Each long side of a micro servo's case carries the brand's label, so 600,000 a year are needed for 300,000 servos. The label goes on a plain, flat wall 23 mm long and 10.8 mm high, with corners rounded to 0.6 mm at both ends and a seam along its upper and lower edges that must stay free for opening; the brand wants at least 18 x 9 mm. The case is 12.2 mm wide and slides through a panel cut-out of 13 mm, in models that are handled outdoors and get damp.

Sliding through the panel is what a label here has to survive. The cut-out leaves 0.4 mm on each side of the case, so a film 0.1 mm thick passes with room to spare. PET stands damp and handling better than paper, and self-adhesive film can be die cut from the roll.

The size comes from the wall: 20.4 x 9.4 mm leaves 0.7 mm to each seam and 1.3 mm at each end. The ends thus stay 0.7 mm clear of the rounded corners, where an edge would start to lift. The height is set by the seams: a label laid by hand can sit about 0.5 mm off, which still leaves 0.2 mm to the nearer joint. A label 10.4 mm high would have only 0.2 mm to each seam, and could lap 0.3 mm over one. The 9.4 mm is still over the brand's 9 mm. Corners of 0.5 mm radius are harder to catch and peel than sharp ones.

CAD program (CadQuery, mm):

```python
"""Label."""

import cadquery as cq

LABEL_L, LABEL_H, LABEL_T, LABEL_R = 20.4, 9.4, 0.1, 0.5  # the height keeps a label laid 0.5 off clear of the seams

result = (
    cq.Workplane("XY")
    .rect(LABEL_L, LABEL_H)
    .extrude(LABEL_T)
    .edges("|Z")
    .fillet(LABEL_R)
)
```
